- Surrounds a mower's spinning blades: grass gets in, toes stay out.
- Datum: spindle axis; heights above ground at the top setting.
- Blades sweep a radius of 90 at z = 55 to 55.6. Their disc, radius 75, has screw ends up to z = 65 at radius 66.
- It hangs from a carrier's face at z = 76 by four 3.9 mm screws at radius 37, on the x and y axes; a rotating hub up to 40 across, fitted first, passes through the middle.
- Chassis recess above: radius 103, ceiling at z = 80. A collar of radius 50 at z = 76 is the upper stop.
- Guard and blades move down 30 together, and lock at every 5. The setting is read at a fixed fin ending at z = 72, x = 44, y = -87. Beside the fin, toward x = 30, there is room up to z = 104.
- Gaps at most 10 mm; lower edge at least 3 mm below the blades.
- A root may push one tooth with 133 N.
- Wet, stones. 10,000 a year.

Forty-eight teeth on a 100 mm radius leave gaps of about 8 mm. They end at z = 50, 5 mm below the blades.

The root's push decides their shape. With 133 N at the tip, 14 mm down, a plain tooth of 5.3 x 3.4 mm would see about 180 MPa, too much for moist glass-filled nylon. A gusset behind each tooth makes it 7.1 mm deep at the root. Together they have a section modulus of 25 mm3, which brings that down to about 73 MPa. At blade height the gussets stay 4.7 mm clear of the tips.

The dome is 3.8 mm thick and slopes from z = 76 down to the teeth. One moulding in PA6-GF30 gives dome, teeth and scale.

The scale is a tongue up to z = 103, with seven ticks 5 mm apart. It moves with the blades past the fixed fin. A slide in the mould forms the ticks.

The model, in CadQuery:

```python
"""Blade guard."""

import math
import cadquery as cq

SPINDLE_Y = -141
HEIGHT_TRAVEL = 30  # the cut goes from 55 down to 25
LARGE_CLEAR = 4.4
CUP_Z = 76
HEIGHT_STEP = 5
HEIGHT_STEPS = range(0, HEIGHT_TRAVEL + 1, HEIGHT_STEP)
SCALE_X, SCALE_Y, SCALE_T, SCALE_Z, TICK = (30, 42), -228, 2.8, 72, (0.8, 0.5)  # a tongue on the guard, read at the end of a fin on the chassis; SCALE_Y and SPINDLE_Y count from the mower's rear axle
GUARD_R, GUARD_WALL, GUARD_HOLE, GUARD_SCREW_R = 100, 3.8, 52, 37
GUARD_PROFILE, GUARD_GATE = [(53, CUP_Z), (92, 72), (98.5, 69)], (9, 2.4)
TEETH, TOOTH_W, TOOTH_ROOT_Z, TOOTH_TIP_Z = 48, 5, 64, 50
GUSSET_ROWS = [(68.6, 92, 2.7), (64, 92.7, 2.55), (51, 95.8, 2.2)]  # behind each tooth: height, inner radius, thickness


def slope(degrees):
    return math.tan(math.radians(degrees))


def inset_points(points, inset):
    """An open, clockwise row of points moved inward, with straight sides kept parallel."""
    ways = [(cq.Vector(b) - cq.Vector(a)).normalized() for a, b in zip(points, points[1:])]
    moved = []
    for point, before, after in zip(points, ways[:1] + ways, ways + ways[-1:]):
        way = (before + after).normalized()
        step = inset / way.dot(after)
        moved.append((point[0] + way.y * step, point[1] - way.x * step))
    return moved


def turned(profile):
    """A profile of (radius, z) revolved about an upright axis."""
    return cq.Workplane("XZ").polyline(profile).close().revolve(360, (0, 0, 0), (0, 1, 0))


def block(size, z0, z1, lean=0, at=(0, 0)):
    """A rounded rectangle (width, length, radius) at z0, carried to z1 with its sides leaning in."""
    sections = []
    for z, by in ((z0, 0), (z1, abs(z1 - z0) * slope(lean))):
        section = cq.Sketch().rect(size[0] - 2 * by, size[1] - 2 * by).vertices().fillet(max(size[2] - by, 0.3))
        sections.append(section.moved(cq.Location(cq.Vector(at[0], at[1], z))))
    return cq.Workplane("XY").placeSketch(*sections).loft(ruled=True)


def rib(a, b, root, tip, thickness):
    """An upright rib from a to b, with draft from its root to its tip."""
    way = cq.Vector(b) - cq.Vector(a)
    middle = (cq.Vector(a) + cq.Vector(b)) * 0.5
    grow = abs(tip - root) * slope(0.55)
    return (
        cq.Workplane(cq.Plane(origin=(middle.x, middle.y, root), xDir=way, normal=(0, 0, 1)))
        .rect(way.Length + 2 * grow, thickness + 2 * grow)
        .workplane(offset=tip - root)
        .rect(way.Length, thickness)
        .loft(ruled=True)
    )


def zone(x, y, z):
    """The box between two values on each axis."""
    return cq.Workplane("XY").box(x[1] - x[0], y[1] - y[0], z[1] - z[0], centered=False).translate((x[0], y[0], z[0]))


def guard_body(depth):
    crest = inset_points([(0, CUP_Z)] + GUARD_PROFILE + [(GUARD_R, TOOTH_ROOT_Z)], depth)
    return turned(crest[:-1] + [(GUARD_R - depth, TOOTH_ROOT_Z), (0, TOOTH_ROOT_Z)])


def scale_ticks():
    """One for each height, long and short in turn."""
    front, (left, right), (width, depth) = SCALE_Y - SPINDLE_Y - SCALE_T / 2, SCALE_X, TICK
    starts = [left + 2, (left + right) / 2]
    return [zone((starts[k % 2], right + 1), (front - 1, front + depth), (SCALE_Z + step - width / 2, SCALE_Z + step + width / 2)) for k, step in enumerate(HEIGHT_STEPS)]


tooth = block((GUARD_WALL - 0.4, TOOTH_W + 0.3, 0.5), TOOTH_ROOT_Z, TOOTH_TIP_Z, 1, (GUARD_R - GUARD_WALL / 2, 0))
back = GUARD_R - GUARD_WALL / 2 - 0.6
gusset = cq.Solid.makeLoft(
    [
        cq.Wire.makePolygon([cq.Vector(r, -t / 2, z), cq.Vector(back, -t / 2, z), cq.Vector(back, t / 2, z), cq.Vector(r, t / 2, z)], close=True)
        for z, r, t in GUSSET_ROWS
    ],
    True,
)
teeth = cq.Workplane("XY").polarArray(0, 0, 360, TEETH).eachpoint(tooth.union(gusset).val())

guard = (
    guard_body(0)
    .union(block((3, GUARD_GATE[0], 0.5), TOOTH_ROOT_Z, TOOTH_ROOT_Z + GUARD_GATE[1], 1, (GUARD_R - 1.5, 0)))  # flat for the gate
    .union(rib(*[(x, SCALE_Y - SPINDLE_Y) for x in SCALE_X], SCALE_Z - 4, SCALE_Z + HEIGHT_TRAVEL + 1.2, SCALE_T))
    .cut(guard_body(GUARD_WALL))
)
for tick in scale_ticks():
    guard = guard.cut(tick)
guard = guard.union(teeth)

holes = (
    cq.Workplane("XY")
    .circle(GUARD_HOLE / 2)
    .polarArray(GUARD_SCREW_R, 0, 360, 4)
    .circle(LARGE_CLEAR / 2)
    .extrude(CUP_Z + 1)
)

result = guard.cut(holes)
```
